Everything else on a slim welding clamp hangs from this body. Datum: its rear face, on the pin's axis; places are (y, z).
- Bracket on either side face: four M8, 27 along × 56 mm across, centred 27 ahead; two 6 mm dowels midway.
- Cover behind: 22 mm pilot, 2.5 long, round a 12 × 18 mm wiper to be kept in; M5 × 50 screws at (-6, 18), (6, -18); 4 mm dowel at (-6, -18).
- Seat 93 ahead: 25 × 24 mm, pilot 16 × 2.5, four M3 on a 16 mm square.
- A 12.66 mm pin slides 12 mm inside. Its 4 mm thick hook dips to z = -8.
- Fixed 4 × 22 mm cam dowel across, 68 ahead at z = -0.5, carrying 101 N; 4 × 12 mm pivot dowel 23 ahead. Both are changed from the far side.
- A 0.9 × 13.3 mm strip closes the neck's top.
- Spatter enters from the front and must get out; blow port on top.
- 553 N along the axis. Thickness up to 30 mm. 1,200 a year.

C45 from flat bar suits this body: it takes repeated M8 and M3 screws, and its thin lips face spatter. At 1,200 a year I mill it rather than pay for a casting pattern, and blacken it.

A 47 × 67 mm block carries the bracket holes, which run right through, so either side can be bolted down. A bracket on the far side covers the pivot dowel's port, so it needs a 12 mm hole there, 23 ahead on the axis; without one the clamp must come off its bracket to change that dowel. The neck is only 24 mm high, to match the seat.

The pin's way is 13.5 mm and does not guide it. Behind it a 15 mm bore overlaps the wiper's case and keeps it in. A 7 mm slot opens the underside from 51.5 to 89 mm ahead, which gives the hook room to dip and lets spatter fall out. Above, lips 0.8 mm thick hold the strip in a T-slot.

The cam dowel's hole is blind, with an M3 set screw from below. A countersunk M5 port reaches the pivot dowel. The 2.5 mm blow way leaves just 0.95 mm of steel to the cover's recess.

The model, in FreeCAD:

```python
"""Nose."""

import math
import FreeCAD as App
import Part
from FreeCAD import Vector


class Size:
    """A hole: how it is finished (drill, ream or tap; flat or bore with a flat floor), and the chamfer at its mouth."""

    def __init__(self, how, d, depth, chamfer=0.0, pitch=0.0):
        self.how = how
        self.d = d
        self.depth = depth
        self.chamfer = chamfer
        self.pitch = pitch

    @property
    def core(self):
        """Diameter and depth of what is drilled before the tap or the reamer."""
        if self.how == "tap":
            return round(self.d - self.pitch, 1), self.depth + 1.5 * self.pitch + 0.1
        if self.how == "ream":
            return round(self.d - 0.2, 1), self.depth + 0.6
        return self.d, self.depth


def point_length(d):
    return d / 2 / math.tan(math.radians(DRILL_POINT / 2))


TOP, BOTTOM, NEAR, FAR, FRONT, REAR = (0, 0, 1), (0, 0, -1), (0, -1, 0), (0, 1, 0), (-1, 0, 0), (1, 0, 0)
DRILL_POINT = 140
THICK = 25
END_L = 49.5
BARREL_L = 44.5
COVER_L = 33
BLOCK_L = 47
NECK_L = 46
NOSE_L = BLOCK_L + NECK_L
BARREL_X = -END_L
COVER_X = BARREL_X - BARREL_L
NOSE_X = COVER_X - COVER_L
EDGE = 0.4
M5_CLEAR = 5.5
M3_THREAD = Size("tap", 3, 8.2, 0.2, 0.5)
COVER_PILOT_D, COVER_PILOT_L = 22, 2.5
NOSE_SCREWS = [(-6, 18), (6, -18)]
DOWEL_D = 4
CLOCK_AT = (-6, -18)
CLOCK_HOLE = Size("ream", DOWEL_D + 0.1, 5, 0.3)
BLOCK_W, NECK_W = 67, 24
MOUNT_X, MOUNT_ALONG, MOUNT_ACROSS = -27, 27, 56
MOUNT_BOLTS = [(MOUNT_X + sx * MOUNT_ALONG / 2, sz * MOUNT_ACROSS / 2) for sx, sz in ((-1, -1), (1, -1), (1, 1), (-1, 1))]
MOUNT_DOWELS = [(MOUNT_X, sz * MOUNT_ACROSS / 2) for sz in (-1, 1)]
MOUNT_THREAD, MOUNT_DOWEL = Size("tap", 8, THICK, 0.3, 1.25), Size("ream", 6, THICK, 0.9)
COVER_RECESS = Size("bore", COVER_PILOT_D, COVER_PILOT_L + 0.3, 0.4)
WIPER_ROOM, PIN_WAY_D = Size("drill", 15, 8), 13.5  # the nose overlaps the wiper's case and keeps it in
NOSE_HEAD_SEAT = Size("flat", 9.5, 6)
BLOW_PORT = Size("tap", 4, 6, 0, 0.7)
BLOW_PORT_AT = (-5, 0, BLOCK_W / 2)
BLOW_WAY = Size("drill", 2.5, 26.5)  # into the wiper's room; it leaves 0.95 of steel under the cover's recess
RECESS_W, RECESS_X, LIP_T, LIP_EDGE = 12, -57, 0.8, 0.2
T_SLOT_W, T_SLOT_H = 13.6, 1.1
HOOK_WAY_W, HOOK_WAY_X = 7, -55  # the hook's channel, under the strip
CHUTE_X = -85.5  # the centre of the front round of the channel's open twin below, where spatter falls out
CAM_X = -68
CAM_Z = -0.5
CAM_HOLE = Size("ream", DOWEL_D + 0.03, 22.8, 0.3)  # a slip fit
CAM_SCREW = Size("tap", 3, 10.5, 0.2, 0.5)
CAM_SCREW_Y = -8.7
PIVOT_PORT = Size("tap", 5, 6.3, 3.1, 0.8)
SEAT_PITCH = 16
SEAT_SCREWS = [(sy * SEAT_PITCH / 2, sz * SEAT_PITCH / 2) for sy, sz in ((-1, -1), (1, -1), (1, 1), (-1, 1))]
SEAT_PILOT_D = 16
SEAT_PILOT_L = 2.5
SEAT_RECESS = Size("bore", SEAT_PILOT_D, SEAT_PILOT_L + 0.3, 0.6)
PIVOT_X = -150


def across(x, spots):
    """(y, z) spots in the plane at x."""
    return [(x, y, z) for y, z in spots]


def sideways(y, spots):
    """(x, z) spots in the plane at y."""
    return [(x, y, z) for x, z in spots]


def drilled(part, size, way, *points):
    """Takes a hole of this size out of the part at each point, into a face that looks this way."""
    r, (core_d, core_depth) = size.d / 2, size.core
    tip = 0 if size.how in ("flat", "bore") else point_length(core_d)
    corners = [(0, 0), (r + size.chamfer, 0), (r, size.chamfer), (r, size.depth), (core_d / 2, size.depth), (core_d / 2, core_depth), (0, core_depth + tip)]
    section = [Vector(x, 0, -z) for x, z in dict.fromkeys(corners)]
    face = Part.Face(Part.makePolygon(section + section[:1]))
    hole = face.revolve(Vector(0, 0, 0), Vector(0, 0, 1), 360)
    turn = App.Rotation(Vector(0, 0, 1), Vector(*way))
    for p in points:
        part = part.cut(hole.transformed(App.Placement(Vector(*p), turn).toMatrix()))
    return part.removeSplitter()


def slot(x1, x2, width, z, height):
    """A slot along X with its round ends centred at x1 and x2, from z up."""
    r = width / 2
    a, b = Vector(x1, -r, z), Vector(x2, -r, z)
    c, d = Vector(x2, r, z), Vector(x1, r, z)
    wire = Part.Wire([
        Part.LineSegment(a, b).toShape(),
        Part.Arc(b, Vector(x2 + r, 0, z), c).toShape(),
        Part.LineSegment(c, d).toShape(),
        Part.Arc(d, Vector(x1 - r, 0, z), a).toShape(),
    ])
    return Part.Face(wire).extrude(Vector(0, 0, height))


def broad_edges(part):
    """The outer edges of the two broad faces."""
    return [e for e in part.Edges if abs(abs(e.CenterOfMass.y) - THICK / 2) < 0.001]


half = [
    (-NOSE_L, NECK_W / 2 - EDGE),
    (-NOSE_L + EDGE, NECK_W / 2),
    (-BLOCK_L, NECK_W / 2),
    (-BLOCK_L, BLOCK_W / 2 - EDGE),
    (-BLOCK_L + EDGE, BLOCK_W / 2),
    (-EDGE, BLOCK_W / 2),
    (0, BLOCK_W / 2 - EDGE),
]
outline = [Vector(x, -THICK / 2, z) for x, z in half + [(x, -z) for x, z in reversed(half)]]
nose = Part.Face(Part.makePolygon(outline + outline[:1])).extrude(Vector(0, THICK, 0))
nose = nose.makeChamfer(EDGE, broad_edges(nose))

for way in (NEAR, FAR):
    nose = drilled(nose, MOUNT_THREAD, way, *sideways(way[1] * THICK / 2, MOUNT_BOLTS))
    nose = drilled(nose, MOUNT_DOWEL, way, *sideways(way[1] * THICK / 2, MOUNT_DOWELS))

nose = nose.cut(Part.makeCylinder(PIN_WAY_D / 2, NOSE_L, Vector(-NOSE_L, 0, 0), Vector(1, 0, 0)))
nose = drilled(nose, WIPER_ROOM, REAR, (0, 0, 0))
nose = drilled(nose, COVER_RECESS, REAR, (0, 0, 0))
nose = drilled(nose, CLOCK_HOLE, REAR, (0, *CLOCK_AT))

for p in across(-BLOCK_L, NOSE_SCREWS):
    nose = nose.cut(Part.makeCylinder(M5_CLEAR / 2, BLOCK_L, Vector(*p), Vector(1, 0, 0)))
nose = drilled(nose, NOSE_HEAD_SEAT, FRONT, *across(-BLOCK_L, NOSE_SCREWS))
nose = drilled(nose, SEAT_RECESS, FRONT, (-NOSE_L, 0, 0))
nose = drilled(nose, M3_THREAD, FRONT, *across(-NOSE_L, SEAT_SCREWS))

# The strip's recess and T-slot, and the hook's channel under them
for width, height in ((RECESS_W, LIP_T + T_SLOT_H), (T_SLOT_W, T_SLOT_H)):
    nose = nose.cut(slot(-NOSE_L - width, RECESS_X, width, NECK_W / 2 - LIP_T - T_SLOT_H, height))
nose = nose.cut(slot(-NOSE_L - HOOK_WAY_W, HOOK_WAY_X, HOOK_WAY_W, 0, NECK_W / 2))
nose = nose.cut(slot(CHUTE_X, HOOK_WAY_X, HOOK_WAY_W, -NECK_W / 2, NECK_W / 2))
nose = nose.removeSplitter()

for z, width, size in ((NECK_W / 2, RECESS_W, LIP_EDGE), (-NECK_W / 2, HOOK_WAY_W, EDGE)):
    rim = [
        e for e in nose.Edges
        if abs(e.CenterOfMass.z - z) < 0.01
        and 1 - NOSE_L < e.CenterOfMass.x < -1 - BLOCK_L
        and abs(e.CenterOfMass.y) < width / 2 + 0.01
    ]
    nose = nose.makeChamfer(size, rim)

nose = drilled(nose, CAM_HOLE, FAR, (CAM_X, THICK / 2, CAM_Z))
nose = drilled(nose, PIVOT_PORT, FAR, (PIVOT_X - NOSE_X, THICK / 2, 0))
nose = drilled(nose, CAM_SCREW, BOTTOM, (CAM_X, CAM_SCREW_Y, -NECK_W / 2))
nose = drilled(nose, BLOW_PORT, TOP, BLOW_PORT_AT)
nose = drilled(nose, BLOW_WAY, TOP, BLOW_PORT_AT)

result = nose
Part.show(result)
```
